Design the piece that joins a robot's neck bearing housing to its welded shoulder frame and lets us set the gears. We build 150 a year.

Datum is the neck's axis, with y to the rear. The housing stands on it with a foot 60 mm across. It has four M4 threads on a 51 mm circle at 45 degrees, and two 4 mm dowels on the same circle at x = ±25.5, standing out 3.5 mm. A 42 mm bearing lies flush in the foot with nothing under it. A shaft with a 24.2 mm retaining ring passes down. The gear's hub, 34 mm across, ends 5 mm below the foot.

Below are four hexagonal spacers, 7 mm across flats, with M4 threads, at x = ±30, y = −27 and x = ±44, y = 47. Welding may leave them a millimetre out. The gear, of 60 mm pitch diameter, meshes with a fixed pinion 40 mm behind the axis and carries up to 1 N m. Neck and head weigh about 2.8 kg. The torso leaves 60 mm each way.

Two kinds of hole settle this plate: exact ones for the housing and loose ones for the frame.

The housing's dowels sit in holes reamed to 4.04 mm, and its screws pass through 4.5 mm. The spacer holes are 6.6 mm, so the plate floats 1.3 mm each way on M4 screws. It is clamped with a shim in the gear mesh, and the weld's error drops out. The clamped joint must resist 1 / 0.030 = 33 N at the teeth, plus 12 N that parts the gears.

On the 7 mm spacers it can't be trusted to. A centred 6.6 mm hole leaves 0.2 mm of land at their flats, about 8 mm² in all, into which a screw pulled to 3 kN would sink with some 370 MPa; a plate shifted by 1.3 mm has no land at all on one side. So I ask the frame's designer for round spacers 12 mm across, of the same length and thread. They keep at least 1.4 mm of land all round, 79 mm² in all, which the same screw loads with 38 MPa. At a friction of 0.1 the four screws then hold 4 × 3000 × 0.1 = 1200 N. The round spacers stand 3.4 mm clear of the gear's teeth, and 2 mm with the plate shifted. The plate isn't to be fitted on the 7 mm ones.

The middle hole is 36 mm. It clears the retaining ring, yet laps 3 mm under the 42 mm bearing all round and keeps it in its seat.

I use 4 mm aluminium, laser cut and then reamed. That takes the dowels' full 3.5 mm and leaves 1 mm above the gear's hub. The outline, 104 × 90 mm, tapers to the front and leaves 2 mm round 12 mm washers when the plate is centred.

CAD program (build123d, mm):

```python
"""Neck plate."""

import math
from build123d import *

def sin(degrees):
    return math.sin(math.radians(degrees))


def cos(degrees):
    return math.cos(math.radians(degrees))


def circle(diameter, count, start=0):
    """The places on a bolt circle."""
    return [(diameter / 2 * cos(start + 360 * k / count), diameter / 2 * sin(start + 360 * k / count)) for k in range(count)]


def paired(*points):
    """Each place on the left, and its twin on the right."""
    return [(side * x, y) for x, y in points for side in SIDES]


SIDES = (1, -1)
UNDER = (Align.CENTER, Align.CENTER, Align.MAX)
CLEAR = {3: 3.4, 4: 4.5, 5: 5.5, 6: 6.6, 8: 9}  # ISO 273 clearance holes
PLATE_T = 4
NECK_STANDOFFS = paired((30, -27), (44, 47))  # needs round spacers 12 across, which leave land round the mesh holes
HOUSING_SCREWS = circle(51, 4, 45)
SHORT_DOWEL = (4, 10)
DOWEL_PLAY = 0.04
HOUSING_DOWELS = circle(51, 2)
MESH_HOLE = 6.6  # the neck plate floats 1.3 each way on the welded frame, and is clamped with a 0.1 shim in the gears' mesh


def holes(points, diameter, depth=None, frame=Location()):
    """Holes down the frame's Z: blind to a depth, or 30 each way."""
    with Locations(*[frame * Pos(*point) for point in points]):
        Cylinder(diameter / 2, depth or 60, align=UNDER if depth else Align.CENTER, mode=Mode.SUBTRACT)


def profile(corners, radius, thickness, frame=Location()):
    """A plate with rounded corners."""
    with BuildPart() as plate:
        with BuildSketch(Plane(frame)) as outline:
            with BuildLine():
                Polyline(*corners, close=True)
            make_face()
            fillet(outline.vertices(), radius)
        extrude(amount=thickness, dir=Plane(frame).z_dir)
    return plate.part


def symmetric(*corners):
    return [*corners, *((-x, y) for x, y in reversed(corners))]


with BuildPart() as plate:
    add(profile(symmetric((38, -35), (52, 20), (52, 55)), 6, PLATE_T))
    holes([(0, 0)], 36)
    holes(HOUSING_SCREWS, CLEAR[4])
    holes(NECK_STANDOFFS, MESH_HOLE)
    holes(HOUSING_DOWELS, SHORT_DOWEL[0] + DOWEL_PLAY)

result = plate.part
```
